Compressed air enters a spindle through a filter disc sunk in the flat top of its housing. A cover is wanted that connects the hose and holds the filter down. Datum: the filter's centre, on the housing's top face.

- Air: 0.55 MPa, dry.
- Hose fitting: R1/8, 14 across flats, with 6.5 of thread, upright over the filter. It must not touch what lies below.
- Under the cover: a flat rubber gasket, 13 × 20, standing 0.4 above the face, to be pressed flush.
- Housing threads: four M3, 6 deep, on a square of 18.5.
- Neighbouring fittings leave a clear circle 37 across.
- The filter is changed in service, in a damp machine. 1,500 spindles a year, one each.

Air under the gasket's full 20 mm pushes up with 314 mm² × 0.55 MPa = 173 N, or 43 N a screw, which four M3 carry easily. A plain round flange is therefore enough, turned from aluminium 6061-T6 rod, drilled, and hard anodised for the damp.

Thickness follows from the fitting. At 7 mm the 6.5 mm thread stays inside the flange, so it can't press on gasket or filter. M3 × 12 screws then reach 5 mm into the housing's 6 mm threads.

The diameter of 34.5 mm leaves 2.5 mm outside the screw holes and fits within the clear circle. The underside is flat and presses the gasket down by its 0.4 mm. The top edge has a 0.6 mm chamfer.

The part in OpenSCAD (millimetres):

```openscad
// Air flange.

$fn = 96;

G18 = 9.73;  // 1/8 pipe port, parallel, for taper fittings to ISO 7-1, which go in 7.4 at most
CLEARANCE_3 = 3.4;
EDGE = 0.3;  // broken edges
FLANGE_D = 34.5;
FLANGE_T = 7;
FLANGE_SQUARE = 18.5;
eps = 0.01;

module square_pattern(side) {
    for (a = [-1, 1], b = [-1, 1])
        translate([a * side / 2, b * side / 2, 0])
            children();
}

module hole(d) {
    translate([0, 0, -eps])
        cylinder(d = d, h = FLANGE_T + 2 * eps);
}

module flange() {
    difference() {
        rotate_extrude()
            polygon([
                [0, 0],
                [FLANGE_D / 2, 0],
                [FLANGE_D / 2, FLANGE_T - 2 * EDGE],
                [FLANGE_D / 2 - 2 * EDGE, FLANGE_T],
                [0, FLANGE_T]
            ]);
        hole(G18);
        square_pattern(FLANGE_SQUARE)
            hole(CLEARANCE_3);
    }
}

flange();
```
